Sealed body of a four-wheeled cone carrier; 23.5 kg, road spray, 200 a year. Datum: road, robot's middle, front −y; mm.

- Four drives enter from outside at y ±137, z 80: 42.6 across, reaching 135 inwards. They seat at x ±137 on four M5, 52 along by 30 up. Wheel moment 5.3 N m; separate stiffeners back the walls.
- Lid: underside z 168.5, on 2 mm spacers; a 3 mm sponge gasket as wide as the rim is squeezed to 2 between them. M4 at x ±146, y ±37 and ±111; and x ±49.5, y ±224. A lamp with its back at y −233 lifts off with it.
- Wall at x 137: M4 at y ±54, z 68 and 130; 10.2 hole at y 0, z 143.
- Wall at x −137: 16.2 hole at y 20, z 148; 10.2 at y 20, z 118; M4 at y −82 and −192, z 135.
- Front wall: M4 at x 80, z 135.
- Rear wall, z 112: holes 20.2, 16.2, 12.2, 10.2 at x 60, 100, −60, −100.
- Underside above 45.

The body must stay dry and hold four drives square, so I want no open seam below the lid. It is one blank of 1.5 mm DC01, laser-cut and folded into a tub of 274 × 430. The four corners keep a 0.5 gap that the weld fills, and powder coat follows.

The rim turns outwards by 16. That puts all twelve lid screws outside the dry space, and the front edge, at y −231, clears the lamp by 2. The rim's top is at 166.5, which leaves the spacers their 2 mm.

The drive holes are 43, so the 42.6 drive passes with 0.2 all round. Screw points are holes for self-clinching nuts, 6.4 for M5 and 5.4 for M4, because 1.5 mm sheet holds too little thread. The 23 in the walls must be blind nuts, since spray would follow the thread through an open one; the rim's twelve may be open.

The floor's underside is at 51 and has no holes. Each end rises at 45° over the lowest 28, so an object between the wheels meets a ramp and not an upright edge.

CAD program (CadQuery, mm):

```python
"""Hull. A tub from one blank, welded up its four corners. The origin is on the floor's underside, at its middle, 51 above the road."""

import math
import cadquery as cq

TYRE_D = 160
WHEELBASE = 274
AXLE_Z = TYRE_D / 2
CLINCH_HOLE, HOUSING_NUT_HOLE = 5.4, 6.4  # M4 and M5 self-clinching nuts
SEAM = 0.5  # gap at a corner, which the weld then fills; the bead is not drawn
DECK_Z = 170
DECK_T = 1.5
SIDE_SCREW_X, SIDE_SCREW_PITCH = 146, 74  # under the cone's base
END_SCREW_X, END_SCREW_Y = 49.5, 224
HULL_W, HULL_L, HULL_Z, HULL_T, HULL_SLOPE = 274, 430, 51, 1.5, 28
HULL_FLANGE = 16  # the lamp passes it when the lid is lifted
GASKET_GAP = 2
HULL_TOP = DECK_Z - DECK_T - GASKET_GAP
VENT_D, CHARGE_D, SWITCH_D = 12, 16, 20
VENT_HOLE, CHARGE_HOLE, SWITCH_HOLE = (d + 0.2 for d in (VENT_D, CHARGE_D, SWITCH_D))
SWITCH_X, CHARGE_X, VENT_X, STOP_JACK_X, PANEL_Z = 60, 100, -60, -100, 112  # in the rear wall
CAMERA_JACK, LIGHT_JACK, SPEAKER_JACK = (20, 148), (20, 118), (0, 143)  # two in the left wall, one in the right
HOOK_X, HOOK_SPAN, HOOK_Z = 80, 110, 135  # one on the front wall, and one on each side of the front left axle
M8_JACK_HOLE, M12_JACK_HOLE = 10.2, 16.2
WALL_HOLE = 43
FLANGE_SCREWS = (52, 30)
BOX_SCREW_Y = 54
BOX_SCREW_Z = (68, 130)
BOTH = (1, -1)
SIDE_SCREWS = [(s * SIDE_SCREW_X, (k - 1.5) * SIDE_SCREW_PITCH) for s in BOTH for k in range(4)]
REAR_SCREWS = [(s * END_SCREW_X, END_SCREW_Y) for s in BOTH]
FRONT_SCREWS = [(s * END_SCREW_X, -END_SCREW_Y) for s in BOTH]
DECK_SCREWS = SIDE_SCREWS + REAR_SCREWS + FRONT_SCREWS
BOX_SCREWS = [(s * BOX_SCREW_Y, z) for s in BOTH for z in BOX_SCREW_Z]
SIDE_HOOKS = [((s * HOOK_SPAN - WHEELBASE) / 2, HOOK_Z) for s in BOTH]


def corners(size, middle=(0, 0)):
    """The four corners of a rectangle."""
    return [(middle[0] + i * size[0] / 2, middle[1] + k * size[1] / 2) for i in BOTH for k in BOTH]


def folded(plane, points, t):
    """Section of a folded sheet whose middle follows the points; every inside radius is one thickness."""
    points = [cq.Vector(*p) for p in points]
    section = cq.Workplane(plane)
    # out along one face of the sheet, and back along the other
    for back, path in enumerate((points, points[::-1])):
        ways = [(b - a).normalized() for a, b in zip(path, path[1:])]
        aside = [way.cross(cq.Vector(0, 0, t / 2)) for way in ways]
        first, last = path[0] + aside[0], path[-1] + aside[-1]
        section = section.lineTo(first.x, first.y) if back else section.moveTo(first.x, first.y)
        for k, corner in enumerate(path[1:-1]):
            lead = 1.5 * t * math.tan(ways[k].getAngle(ways[k + 1]) / 2)
            start, end = corner - ways[k] * lead + aside[k], corner + ways[k + 1] * lead + aside[k + 1]
            section = section.lineTo(start.x, start.y).tangentArcPoint((end.x, end.y), relative=False)
        section = section.lineTo(last.x, last.y)
    return section.close()


t, bend, high = HULL_T, 2 * HULL_T, HULL_TOP - HULL_Z
x, y, mitre = HULL_W / 2, HULL_L / 2, math.tan(math.radians(22.5))
knee = y - HULL_SLOPE  # where the floor turns up
flat = knee - bend * mitre

# sloped end, end wall and its flange
end_points = [
    (flat - t, t / 2),
    (knee - t / 2 * mitre, t / 2),
    (y - t / 2, HULL_SLOPE + t / 2 * mitre),
    (y - t / 2, high - t / 2),
    (y + HULL_FLANGE, high - t / 2),
]
end_stub = cq.Workplane("XY", origin=(0, flat - 2 * t, 0)).box(HULL_W, 2 * t, t, centered=(True, False, False))
end_flange = cq.Workplane("XY", origin=(0, y + t, high - t)).box(
    HULL_W + 2 * (t - SEAM), HULL_FLANGE - t, t, centered=(True, False, False)
)
end = folded("YZ", end_points, t).extrude(x - t - SEAM, both=True).cut(end_stub).union(end_flange)

# floor, side wall and its flange
floor = cq.Workplane("XY").box(HULL_W - 2 * bend, 2 * flat, t, centered=(True, True, False))
side_wall = (
    cq.Workplane("YZ", origin=(x, 0, 0))
    .polyline([
        (-knee - bend, bend),
        (knee + bend, bend),
        (y, HULL_SLOPE),
        (y, high - bend),
        (-y, high - bend),
        (-y, HULL_SLOPE),
    ])
    .close()
    .extrude(-t)
)
side_fold = folded(
    "XZ", [(x - t / 2, high - 2 * bend), (x - t / 2, high - t / 2), (x + HULL_FLANGE, high - t / 2)], t
).extrude(y, both=True)
side_flange = cq.Workplane("XY", origin=(x + t, 0, high - t)).box(
    HULL_FLANGE - t, HULL_L + 2 * HULL_FLANGE, t, centered=(False, True, False)
)
side = (
    folded("XZ", [(0, t / 2), (x - t / 2, t / 2), (x - t / 2, 2 * bend)], t)
    .extrude(flat - t, both=True)
    .union(side_wall)
    .union(side_fold)
    .union(side_flange)
)

hull = floor.union(side).union(side.mirror("YZ")).union(end).union(end.mirror("XZ"))

# wheel drives: the way for each, and the four holes round it
drives = [(s * WHEELBASE / 2, AXLE_Z - HULL_Z) for s in BOTH]
drive_screws = [p for drive in drives for p in corners(FLANGE_SCREWS, drive)]
for d, places in ((WALL_HOLE, drives), (HOUSING_NUT_HOLE, drive_screws)):
    hull = hull.cut(cq.Workplane("YZ").pushPoints(places).circle(d / 2).extrude(x, both=True))

rear = ((SWITCH_HOLE, SWITCH_X), (CHARGE_HOLE, CHARGE_X), (VENT_HOLE, VENT_X), (M8_JACK_HOLE, STOP_JACK_X))
for plane, offset, holes in (
    ("YZ", x, [(CLINCH_HOLE, BOX_SCREWS), (M8_JACK_HOLE, [SPEAKER_JACK])]),
    ("YZ", t - x, [(M12_JACK_HOLE, [CAMERA_JACK]), (M8_JACK_HOLE, [LIGHT_JACK]), (CLINCH_HOLE, SIDE_HOOKS)]),
    ("XZ", y, [(CLINCH_HOLE, [(HOOK_X, HOOK_Z)])]),
    ("XZ", t - y, [(d, [(u, PANEL_Z)]) for d, u in rear]),
):
    for d, places in holes:
        hull = hull.cut(
            cq.Workplane(plane)
            .workplane(offset=offset)
            .pushPoints([(u, z - HULL_Z) for u, z in places])
            .circle(d / 2)
            .extrude(-t)
        )

hull = hull.cut(
    cq.Workplane("XY", origin=(0, 0, high)).pushPoints(DECK_SCREWS).circle(CLINCH_HOLE / 2).extrude(-t)
)

result = hull
```
